The display of a door-mounted controller needs a clear cover that operators can wipe and press. It sits in a pocket in the case front, 50.6 x 78.6 mm with 3.3 mm corners and 2.5 mm deep. The pocket's floor has an opening of 38 x 70 mm for the view, and what is left is a flat border.

The display's face is 3.1 mm behind the pocket's floor and must not be touched. A thumb may push with 100 N in the middle. The front is hosed down, so nothing may leak past the edge. We build 20,000 controllers a year.

A thumb decides the thickness. I take a strip 38 mm wide across the 38 mm opening: 100 N in the middle gives 950 N·mm. At 2 mm thick that is 38 MPa, about half of what acrylic stands. At 1.5 mm it would be 67 MPa, with no margin. The 2 mm strip bends about 1.5 mm and stays clear of the display.

It also leaves the face 0.5 mm below the pocket's rim, out of the way of scrapes.

The outline is 50 x 78 mm with 3 mm corners, so there is 0.3 mm all round for expansion. It covers a border 6 mm wide along the long sides and 4 mm at the ends, enough for a closed ring of adhesive tape that also seals.

The piece is flat, so it is laser cut from hard-coated sheet and needs no mould.

The part in OpenSCAD (millimetres):

```openscad
// Window.

$fn = 96;

WINDOW_W = 50;
WINDOW_L = 78;
WINDOW_T = 2;
WINDOW_R = 3;

module window_outline(more = 0) {
    offset(r = WINDOW_R + more)
        square([WINDOW_W - 2 * WINDOW_R, WINDOW_L - 2 * WINDOW_R], center = true);
}

module window() {
    linear_extrude(height = WINDOW_T)
        window_outline();
}

window();
```
